Roll control for a glider's right wing, hinged close under the upper skin.

Datum: hinge axis; distances in mm from the inboard end, outward.
- The bay is 377.4 long, 1.2 beyond the aileron at each end. Its front edge is 1.9 ahead of the axis.
- Upper skin 1.6 above the axis. Lower skin 9.7 below it at the inner end, 6.1 at the outer. Chord behind the axis 45, narrowing to 30.
- A 1 mm steel wire runs through three fixed lugs, 1.5 thick, at 14, 187 and 360. The lugs reach 1.5 behind the axis.
- A drive lever, 1.5 thick, is bonded in at 30, with its pin 15 below the axis. Its root lies 3.5 to 15 behind the axis, with its top edge 3.5 below it.
- Swing 30° up, 10° down; air load 0.04 N m at 20 m/s.
- It may warm by 30 K while the lugs stay put.
- 150 a year.

The body is long, thin and hollow, with hinge knuckles inside, so I print it in PA12 from powder with 0.85 mm walls. The drive force is only 0.04 / 0.015 = 2.7 N.

The nose is a 1.6 mm radius round the hinge, which keeps a 0.3 mm gap to the bay. Below it the front face slopes back at 15°, enough for the 10° down throw.

Heat sets the lug slots. Nylon grows about 0.1 mm per metre per kelvin, so 173 mm from the middle lug to an outer one gains 0.5 mm in 30 K. The middle slot has 0.35 mm of play on each side and locates the aileron. The outer slots have 1.2 mm.

Solid knuckles, 10 mm long, surround the lugs, with a 1.25 mm bore for the wire. A slot 1.8 mm wide in a solid pad takes the lever. A 4 mm hole in each end lets the powder out.

CAD program (CadQuery, mm):

```python
"""Right aileron, drawn as the left one and mirrored.

The origin is the wing's, not the hinge: x = 0 at the root's leading edge without its flare, y = 0 in the glider's middle, z = 0 on the chord plane.
x points forward, z up, and the right wing lies at -y. HINGE is the brief's datum on the left wing: x forward, y outward from the inboard end, z up."""

import math
import cadquery as cq

ROOT_Y = 60
TIP_Y = 972
ROOT_CHORD, FRONT_SWEEP, BACK_SWEEP = 260, 0.29, 0.127  # sweeps in mm for each mm of span
ROOT_DEPTH, TIP_DEPTH = (16, 12), (7.2, 5.4)  # above and below the chord plane
WING_TAPER = 0.7
FLARE_FRONT, FLARE_BACK, FLARE_RUN = 3, 12, 35  # the edges curve out toward the wing's root
PRINT_WALL = 0.85
SEAM = 0.09
SLOT_PLAY = 0.3  # round a tab or pin that is lined up, then bonded, in a laser-cut or sintered seat
LAMINATE = 1.5
POWDER_HOLE = 4
AILERON_Y = (545, 915)
AILERON_SHARE = 0.75
AILERON_NOSE = 1.6
AILERON_BEVEL = 15
AILERON_WIRE = 1
LUG_Y = (14, 187, 360)
LUG_PLAY = (1.2, 0.35, 1.2)
HORN_Y = 30
HORN_TAB = (-15, -3.5, -3.5)


def curve(points):
    """A spline with one step of its parameter from point to point, so that sections match in a loft."""
    return cq.Edge.makeSpline([cq.Vector(*p) for p in points], parameters=list(range(len(points))))


def ring(*runs):
    """A closed wire: a spline through each run of points, and straight lines from run to run."""
    edges = []
    for run, after in zip(runs, runs[1:] + runs[:1]):
        edges.append(curve(run))
        if math.dist(run[-1], after[0]) > 1e-6:
            edges.append(cq.Edge.makeLine(cq.Vector(*run[-1]), cq.Vector(*after[0])))
    return cq.Wire.assembleEdges(edges)


def depth(s, taper):
    """Depth of an aerofoil at the share s of its chord; 1 at its crest."""
    crest = (2 + 3 * taper - math.sqrt((2 + 3 * taper) ** 2 - 16 * taper)) / (8 * taper)
    shape = lambda v: math.sqrt(max(v * (1 - v), 0)) * (1 - taper * v)
    return shape(s) / shape(crest)


def foil_point(front, back, high, angle, wall, taper):
    """A point (x, height) of one side of an aerofoil, that far inside it: angle 0 is the nose, pi the tail."""
    at = lambda a: (front + (back - front) * (1 - math.cos(a)) / 2, math.copysign(high, math.sin(a)) * depth((1 - math.cos(a)) / 2, taper))
    (x, h), (x0, h0), (x1, h1) = at(angle), at(angle - 1e-4), at(angle + 1e-4)
    run = math.hypot(x1 - x0, h1 - h0)
    return x - wall * (h1 - h0) / run, h + wall * (x1 - x0) / run


def foil(front, back, high, wall=0.0, taper=WING_TAPER, first=0.0, last=1.0, count=16, floor=SEAM):
    """One side of an aerofoil from nose to tail, or between two shares of its chord. It ends where it comes down to floor."""
    def end(outer):
        inner = 1.2
        for _ in range(30):
            middle = (inner + outer) / 2
            inner, outer = (middle, outer) if foil_point(front, back, high, middle, wall, taper)[1] > floor else (inner, middle)
        return inner

    a, b = max(end(0), math.acos(1 - 2 * first)), min(end(math.pi), math.acos(1 - 2 * last))
    points = [foil_point(front, back, high, a + (b - a) * k / count, wall, taper) for k in range(count + 1)]
    return [(x, floor if h < floor + 1e-3 else h) for x, h in points]


def wing_row(y):
    """Leading edge, trailing edge and the depths above and below the chord plane at y."""
    out, flare = y - ROOT_Y, math.exp((ROOT_Y - y) / FLARE_RUN)
    return (-FRONT_SWEEP * out + FLARE_FRONT * flare, -ROOT_CHORD - BACK_SWEEP * out - FLARE_BACK * flare,
            *(a + (b - a) * out / (TIP_Y - ROOT_Y) for a, b in zip(ROOT_DEPTH, TIP_DEPTH)))


def wing_point(y, s, side=0):
    """The point at the share s of the chord: on the upper skin (1), the lower skin (-1) or the chord plane (0)."""
    front, back, above, below = wing_row(y)
    return cq.Vector(front + (back - front) * s, y, side * (above if side > 0 else below) * depth(s, WING_TAPER))


def skin_height(x, y, side, wall=0.0):
    """Height of the upper (1) or lower (-1) wing skin at x, y, or of a place that far inside it."""
    front, back, above, below = wing_row(y)
    high = lambda v: (above if side > 0 else below) * depth((v - front) / (back - front), WING_TAPER)
    return side * (high(x) - wall * math.hypot(1, high(x + 0.5) - high(x - 0.5)))


ALL = (-1200, 1200)

HINGE_ENDS = [wing_point(y, AILERON_SHARE, 1) - cq.Vector(0, 0, AILERON_NOSE) for y in AILERON_Y]
AILERON_LENGTH = round((HINGE_ENDS[1] - HINGE_ENDS[0]).Length)
HINGE_WAY = (HINGE_ENDS[1] - HINGE_ENDS[0]).normalized()
HINGE_FORWARD = HINGE_WAY.cross(cq.Vector(0, 0, 1)).normalized()
HINGE = cq.Plane(HINGE_ENDS[0], HINGE_FORWARD, HINGE_FORWARD.cross(HINGE_WAY))


def block(x, y, z):
    """A box between pairs of x, y and z in the hinge frame."""
    return (
        cq.Workplane(HINGE)
        .workplane(offset=z[0])
        .center((x[0] + x[1]) / 2, (y[0] + y[1]) / 2)
        .rect(x[1] - x[0], y[1] - y[0])
        .extrude(z[1] - z[0])
    )


def rod(d, start, length):
    """A cylinder along the hinge, from a point in the hinge frame."""
    plane = cq.Plane(HINGE.toWorldCoords(start), HINGE_FORWARD, HINGE_WAY)
    return cq.Workplane(plane).circle(d / 2).extrude(length)


def hinge_height(x, y, side):
    """skin_height in the aileron's hinge frame."""
    p = HINGE.toWorldCoords((x, y, 0))
    return skin_height(p.x, p.y, side) - p.z


def aileron_body(wall=0.0):
    """The wing behind the hinge, with a small round nose at the top and a bevel below it for the down throw."""
    wires, bevel = [], math.radians(AILERON_BEVEL)
    for y in (AILERON_Y[0] - 15, AILERON_Y[1] + 15):
        front, back, above, below = wing_row(y)
        x, _, z = (wing_point(y, AILERON_SHARE, 1) - cq.Vector(0, 0, AILERON_NOSE)).toTuple()
        r = AILERON_NOSE - wall
        foot = x + r / math.cos(bevel) - (z - skin_height(x, y, -1, wall)) * math.tan(bevel)
        top = [(u, y, h) for u, h in foil(front, back, above, wall, first=AILERON_SHARE + 0.001, count=7)]
        bottom = [(u, y, -h) for u, h in foil(front, back, below, wall, first=(front - foot) / (front - back), count=7)]
        nose = [(x + r * math.cos(a), y, z + r * math.sin(a)) for a in (-bevel + (math.pi / 2 + bevel) * k / 4 for k in range(4))]
        wires.append(ring(top, bottom[::-1], nose + top[:1]))
    return cq.Workplane(obj=cq.Solid.makeLoft(wires, True))


def make_left_aileron():
    back, front, top = HORN_TAB
    room = aileron_body(PRINT_WALL).intersect(block(ALL, (1, AILERON_LENGTH - 1), ALL))
    for y in LUG_Y:
        room = room.cut(block((-3.6, 3), (y - 5, y + 5), ALL))
    room = room.cut(block((back - 1.5, front + 1.5), (HORN_Y - 2.5, HORN_Y + 2.5), ALL))

    aileron = aileron_body().intersect(block(ALL, (0, AILERON_LENGTH), ALL)).cut(room)
    for y, play in zip(LUG_Y, LUG_PLAY):
        aileron = aileron.cut(block((-2.3, 3), (y - LAMINATE / 2 - play, y + LAMINATE / 2 + play), ALL))
    aileron = aileron.cut(rod(AILERON_WIRE + 0.25, (0, -1, 0), AILERON_LENGTH + 2))
    half = (LAMINATE + SLOT_PLAY) / 2
    aileron = aileron.cut(block((back - SLOT_PLAY / 2, front + SLOT_PLAY / 2), (HORN_Y - half, HORN_Y + half), (-20, top)))
    for y in (0, AILERON_LENGTH):
        z = (hinge_height(-6, y, 1) + hinge_height(-6, y, -1)) / 2
        aileron = aileron.cut(rod(POWDER_HOLE, (-6, y - 2, z), 4))
    return aileron


left = make_left_aileron()

result = left.mirror("XZ")
```
